A reducer sits in the round cheek of a robot's wrist, and its outer end must be closed against coolant mist, dust and knocks. Datum: the reducer's axis on the cheek's milled face, with the tool toward -x.

- The face is round, 88 mm in radius. It is drawn out to x = -120, where it is 88 mm wide with 14 mm corners.
- The opening to be closed is 152 mm across.
- M5 threads lie on an 81.5 mm radius at 0°, ±40°, ±80° and ±120°, and at x = -108, y = ±36.
- A 1 mm rubber gasket lies between.
- The reducer's screw heads end 2 mm below the face. In the middle its output, which turns against the cheek, lies 9 mm below the face.
- Cover and screw heads may rise 10 mm above the face, because the wrist reaches into narrow openings.
- It comes off for service. 800 are needed a year.

With only 10 mm of height and screw heads just under the face, a flat plate is the obvious form. I cut it by laser from 3.04 mm DC01 steel. With gasket and button heads it rises about 7 mm.

The outline follows the cheek's edge exactly, so nothing sticks out to catch and the gasket is covered to its rim. Nine 5.5 mm holes take the M5 screws. They stand 56 mm apart on the round side and 76 mm at most toward the tool, and the steel is stiff enough to press the gasket between them.

A dished or cast cover would gain no room that the reducer needs. A tapped M6 hole stands in the centre, with three turns of thread in the sheet; an M6 x 8 button head screw closes it, set with threadlocker to seal the thread. It ends about 4 mm below the face, 5 mm clear of the reducer's output; a longer one could rub there. After tapping, the plate is painted.

CAD program (FreeCAD, mm):

```python
"""Tilt cover. z = 0 is its underside, which lies on the gasket and not on the cheek's face; z points outward."""

import math
import FreeCAD as App
import Part
from FreeCAD import Vector


def polar(radius, angle):
    return radius * math.cos(math.radians(angle)), radius * math.sin(math.radians(angle))


SHEET = 3.04
CLEARANCE = {3: 3.4, 4: 4.5, 5: 5.5, 6: 6.6, 8: 9, 10: 11, 12: 13.5, 16: 17.5, 20: 24}
CHEEK_RADIUS = 88
CHEEK_TIP = (-120, 44)
TILT_COVER_SCREWS = [polar(CHEEK_RADIUS - 6.5, a) for a in range(-120, 121, 40)] + [(CHEEK_TIP[0] + 12, side * (CHEEK_TIP[1] - 8)) for side in (-1, 1)]
TILT_COVER_THREADS = [(0, 0)]


def discs(d, thickness, spots=((0, 0),)):
    return [Part.makeCylinder(d / 2, thickness, Vector(x, y, 0)) for x, y in spots]


def teardrop(radius, thickness):
    """The round cheek, drawn out toward the tool."""
    tip = Vector(CHEEK_TIP[0] + CHEEK_RADIUS - radius, CHEEK_TIP[1] + radius - CHEEK_RADIUS, 0)
    touch = polar(radius, math.degrees(math.atan2(tip.y, tip.x) - math.acos(radius / tip.Length)))
    start = Vector(touch[0], touch[1], 0)
    end = Vector(touch[0], -touch[1], 0)
    low_tip = Vector(tip.x, -tip.y, 0)
    outline = Part.Wire([
        Part.LineSegment(start, tip).toShape(),
        Part.LineSegment(tip, low_tip).toShape(),
        Part.LineSegment(low_tip, end).toShape(),
        Part.Arc(end, Vector(radius, 0, 0), start).toShape(),
    ])
    solid = Part.Face(outline).extrude(Vector(0, 0, thickness))
    corners = [e for e in solid.Edges
               if e.BoundBox.ZLength > thickness / 2 and e.CenterOfMass.x < tip.x + 1]
    return solid.makeFillet(14, corners)


def blank(shape, *holes):
    for hole in holes:
        shape = shape.cut(hole)
    return shape


result = blank(
    teardrop(CHEEK_RADIUS, SHEET),
    *discs(CLEARANCE[5], SHEET, TILT_COVER_SCREWS),
    *discs(6, SHEET, TILT_COVER_THREADS),
)
Part.show(result)
```
